This 877 mm high column of a robot arm guides a carriage 192 mm wide that brings a tilting moment of about 430 N m and, in a blow on the swing's end stop, up to 9 kN m of twist, and it turns about x = y = 0 inside a sheet hood 228 mm wide. Two size 25 rails, 760 mm long with M6 screws every 60 mm, need one plane at x = 14, y = ±70, centred 444 mm above the foot, and a ball screw at x = -15 has two supports 86 mm wide on the same plane, at 120 and 801 mm. Plates close both ends, each with six M10 screws and two 8 mm dowels; leads come up at x = y = 0 through a cable entry that reaches back to x = 27, cross into the column and leave through one side 219 mm up, the lift motor's two through the top, and a grease gun and, at mid-stroke, the pin that finds the lift's zero must reach the carriage's other side at 431 mm. The need is 300 a year.

Straight rails need a stiff part that stays put after cutting, so the column is a cored iron casting, relieved of stress before milling. Against the twist there is a box behind the rails, from x = 17 to 82. Two wings run forward beside the carriage to x = -76, which deepens the section from 65 to 158 mm and leaves about 3 mm on each side of the carriage.

The front wall is 14 mm thick at the rail seats, so the M6 screws get full threads. Rail seats and support channels lie in one plane and are milled together, with shoulders that set rails and screw parallel. The channels are 0.5 mm wider than the supports, which are pushed against one wall.

Solid ends, 30 mm thick, take the M10 threads. The foot has two dowel holes 16 mm wide and 16 mm deep, for hardened dowels 30 mm long, because of the blow: at 50 kN each and a friction of 0.15, six M10 screws about 78 mm from their middle hold 3.5 kN m, and two 8 mm dowels of mild steel, 140 mm apart, would add about 2.5, together 6 of the 9 kN m, so the column would slip on its plate. The 5.5 kN m that friction leaves puts 39 kN on each 16 mm dowel, or 195 MPa in shear and a mean of about 170 MPa on the holes' walls, which the dowels, the iron and the plate bear. The designer of the plate at the foot is asked for mates 16 mm wide and 16 mm deep in place of the 8 mm ones; the top keeps its 8 mm dowels. Three rear windows of 90 x 130 mm and an opening at each end hold the core and let the sand out. A notch at the foot of the front wall, 64 mm wide and 95 mm high, clears the cable entry and lets the leads into the box, a 24 x 72 mm side slot and, for the lift motor's two, the opening at the top let them out, and an 18 mm hole in the opposite wing passes the grease gun and the pin.

The part in CadQuery (millimetres):

```python
"""Column."""

import math
import cadquery as cq

PITCH = {3: 0.5, 4: 0.7, 5: 0.8, 6: 1, 8: 1.25, 10: 1.5, 12: 1.75}  # ISO 261
CLEARANCE = {3: 3.4, 4: 4.5, 5: 5.5, 6: 6.6, 8: 9, 10: 11, 12: 13.5}  # ISO 273, medium
DRILL_POINT = 0.3  # of the diameter, at 118 degrees
DRAFT = 1
LEAD_IN = 0.5
UP = (0, 0, 1)
DOWN = (0, 0, -1)
FRONT = (-1, 0, 0)
REAR = (1, 0, 0)
FAR = (0, 1, 0)
STROKE = 500
LIFT_POSE = 130  # above the middle of the stroke
FOOT_H = 34
PEDESTAL_H = 351
SHEET = 2
CASE_Z = FOOT_H + PEDESTAL_H
CASE_TOP = 46
RV_RISE = 47
RV_Z = CASE_Z + CASE_TOP
TABLE_Z = RV_Z + RV_RISE
TABLE_T = 22
PLATE_Z = TABLE_Z + TABLE_T
PLATE_T = 23
COLUMN_Z = PLATE_Z + PLATE_T
HOOD_TOP = 1420
CAP_T = 18
CAP_Z = HOOD_TOP - SHEET - CAP_T
COLUMN_H = CAP_Z - COLUMN_Z
SIDE_CAP_Z = 954
BOX_FRONT, BOX_REAR, BOX_HALF, BOX_PARTING, WING_X, WING_IN = 17, 82, 109, 51, -76, 98
BOX_ROOM, BOX_END_T, BOX_OPENING = (46, 200), 30, (32, 64)
BOX_WINDOW, BOX_WINDOW_Z = (90, 130), (170, 440, 710)
HARNESS_NOTCH = (64, 95)
HARNESS_SLOT = (24, 72)
HARNESS_SLOT_Z = 742
COLUMN_SCREWS = [(x, s * y) for x, y in ((34, 90), (66, 90), (66, 50)) for s in (1, -1)]
COLUMN_PINS = [(48, 70), (48, -70)]
COLUMN_EARTH_AT = (-40, 720)
GREASE_X = -58
GREASE_PORT_D = 18
CARRIAGE_Z = 1097
SEAT_X, RAIL_Y, RAIL_L, RAIL_PITCH, RAIL_PAD_W, RAIL_SHOULDER = 14, 70, 760, 60, 33, 4
RAIL_Z = CARRIAGE_Z - LIFT_POSE
RAIL_W = 23
NUT_L = 85
NUT_FLANGE_T = 12
NUT_Z = -14
SUPPORT_W = 86
SUPPORT_H = 40
SUPPORT_SCREWS = (68, 20)
BUFFER_OUT = 25
OVERRUN = 3
SUPPORT_PLAY = 0.5
TOP_SUPPORT_Z = RAIL_Z + STROKE / 2 + NUT_Z + NUT_L - NUT_FLANGE_T + OVERRUN + BUFFER_OUT
LOW_SUPPORT_Z = RAIL_Z - STROKE / 2 + NUT_Z - NUT_FLANGE_T - OVERRUN - BUFFER_OUT


def turned(points):
    """A revolve about z of a profile of (radius, z)."""
    return cq.Workplane("XZ").polyline(points).close().revolve(360, (0, 0, 0), (0, 1, 0))


def holes(mouth, d, depth, pilot, spare, at, way, through):
    """The cutters of equal holes; a blind one ends in the point of the drill that goes first."""
    if through:
        floor = [(d / 2, depth), (0, depth)]
    else:
        floor = dict.fromkeys([(d / 2, depth), (pilot / 2, depth), (pilot / 2, depth + spare), (0, depth + spare + DRILL_POINT * pilot)])
    tool = turned([(0, 0), *mouth, *floor]).val()
    return cq.Workplane(obj=cq.Compound.makeCompound([tool.moved(cq.Plane(point, normal=way).location) for point in at]))


def drilled(d, depth, at, way=DOWN, through=True):
    return holes([(d / 2, 0)], d, depth, d, 0, at, way, through)


def reamed(d, depth, at, way=DOWN, through=False, spare=1.5):
    return holes([(d / 2 + LEAD_IN, 0), (d / 2, LEAD_IN)], d, depth, d - 0.2, spare, at, way, through)


def tapped(d, depth, at, way=DOWN, through=False, spare_turns=3):
    return holes([(d / 2, 0)], d, depth, d - PITCH[d], spare_turns * PITCH[d], at, way, through)


def grid_of(w, h, centre=(0, 0)):
    return [(centre[0] + i * w / 2, centre[1] + j * h / 2) for i, j in ((1, 1), (-1, 1), (-1, -1), (1, -1))]


def at_z(points, z):
    return [(x, y, z) for x, y in points]


def block(x0, x1, y0, y1, z0, z1):
    return cq.Workplane().box(abs(x1 - x0), abs(y1 - y0), abs(z1 - z0)).translate(((x0 + x1) / 2, (y0 + y1) / 2, (z0 + z1) / 2))


def rounded(plane, w, h, r, amount, taper=0):
    """A prism of a rounded rectangle."""
    section = cq.Sketch().rect(w, h).vertices().fillet(r)
    return cq.Workplane(plane).placeSketch(section).extrude(amount, taper=taper)


def facing(origin, way):
    """A standing plane that looks along way, with its own y upward."""
    return cq.Plane(origin, xDir=cq.Vector(UP).cross(cq.Vector(way)), normal=way)


RAIL_SCREW_Z = [RAIL_Z + k * RAIL_PITCH for k in range(-6, 7)]
SUPPORT_Z = (TOP_SUPPORT_Z + SUPPORT_H / 2, LOW_SUPPORT_Z - SUPPORT_H / 2)
SEAT_T = BOX_PARTING - BOX_ROOM[0] / 2 - SEAT_X
COLUMN_HOLES = [
    tapped(6, SEAT_T, [(SEAT_X, s * RAIL_Y, z - COLUMN_Z) for s in (1, -1) for z in RAIL_SCREW_Z], REAR, through=True),
    tapped(8, SEAT_T, [(SEAT_X, y, z - COLUMN_Z) for mid in SUPPORT_Z for y, z in grid_of(*SUPPORT_SCREWS, (0, mid))], REAR, through=True),
    tapped(5, SEAT_X + SEAT_T - BOX_FRONT, [(BOX_FRONT, COLUMN_EARTH_AT[0], COLUMN_EARTH_AT[1] - COLUMN_Z)], REAR, through=True),
    tapped(10, 19, at_z(COLUMN_SCREWS, 0), UP), tapped(10, 19, at_z(COLUMN_SCREWS, COLUMN_H)),
    reamed(16, 16, at_z(COLUMN_PINS, 0), UP), reamed(8, 12, at_z(COLUMN_PINS, COLUMN_H), spare=0),  # the foot's dowels are hardened, for a blow on the swing's end stop
    reamed(GREASE_PORT_D, 13, [(GREASE_X, -BOX_HALF, SIDE_CAP_Z - COLUMN_Z)], FAR, through=True)]  # for the grease gun and the lift's zero pin
# for the screws that hold the piece on the mill's plate
COLUMN_FIXTURE = drilled(CLEARANCE[6], SEAT_T, [(BOX_FRONT, s * 25, z) for z in (BOX_WINDOW_Z[0] + 30, *BOX_WINDOW_Z[1:]) for s in (1, -1)], REAR)
RAIL_PAD_Y, SUPPORT_CHANNEL = RAIL_Y - RAIL_W / 2 - 6, (-SUPPORT_W / 2, SUPPORT_W / 2 + SUPPORT_PLAY)


def column_outside():
    lean = math.tan(math.radians(DRAFT))
    side = lambda x: BOX_HALF - lean * abs(x - BOX_PARTING)
    half = [(BOX_FRONT, WING_IN), (WING_X, WING_IN + lean * (BOX_FRONT - WING_X)), (WING_X, side(WING_X)), (BOX_PARTING, BOX_HALF), (BOX_REAR, side(BOX_REAR))]
    column = (
        cq.Workplane("XY")
        .polyline([*half[::-1], *((x, -y) for x, y in half)])
        .close()
        .extrude(COLUMN_H)
        .edges("|Z")
        .filter(lambda e: abs(e.Center().x - BOX_PARTING) > 1)
        .fillet(3)
    )
    for s in (1, -1):
        column = column.union(rounded(facing((BOX_FRONT, s * (RAIL_PAD_Y + RAIL_PAD_W / 2), RAIL_Z - COLUMN_Z), FRONT), RAIL_PAD_W, RAIL_L + 10, 4, BOX_FRONT - SEAT_X + RAIL_SHOULDER, taper=2 * DRAFT))
    for z in SUPPORT_Z:
        column = column.union(rounded(facing((BOX_FRONT, 0, z - COLUMN_Z), FRONT), 2 * RAIL_Y, SUPPORT_H + 4, 4, BOX_FRONT - SEAT_X + RAIL_SHOULDER, taper=2 * DRAFT))
    return column


def column_room(prints=1.0):
    room = rounded(cq.Plane.XY(origin=(BOX_PARTING, 0, BOX_END_T)), *BOX_ROOM, 6, COLUMN_H - 2 * BOX_END_T)
    room = room.union(rounded(cq.Plane.XY(origin=(BOX_PARTING, 0, -prints)), *BOX_OPENING, 10, COLUMN_H + 2 * prints))
    for z in BOX_WINDOW_Z:
        room = room.union(rounded(facing((BOX_PARTING, 0, z), REAR), *BOX_WINDOW, 25, BOX_REAR - BOX_PARTING + prints))
    slot = (
        cq.Workplane(facing((BOX_PARTING, 0, HARNESS_SLOT_Z - COLUMN_Z), FAR))
        .slot2D(HARNESS_SLOT[1], HARNESS_SLOT[0], 90)
        .extrude(BOX_HALF + prints)
    )
    return room.union(slot)


column = column_outside().cut(column_room())
for s in (1, -1):  # the rails' seats, each against a shoulder
    column = column.cut(block(SEAT_X, 0, s * (RAIL_Y - RAIL_W / 2), s * (WING_IN - 5), 0, COLUMN_H))
for z in SUPPORT_Z:  # each of the screw's supports is set against its channel's near wall, in line with the rails; the far wall stands clear
    column = column.cut(block(SEAT_X, 0, *SUPPORT_CHANNEL, z - COLUMN_Z - SUPPORT_H, z - COLUMN_Z + SUPPORT_H))
column = column.cut(rounded(facing((0, 0, 0), REAR), HARNESS_NOTCH[0], 2 * HARNESS_NOTCH[1], 12, BOX_PARTING - BOX_OPENING[0] / 2 + 3))
for cutters in (*COLUMN_HOLES, COLUMN_FIXTURE):
    column = column.cut(cutters)

result = column
```
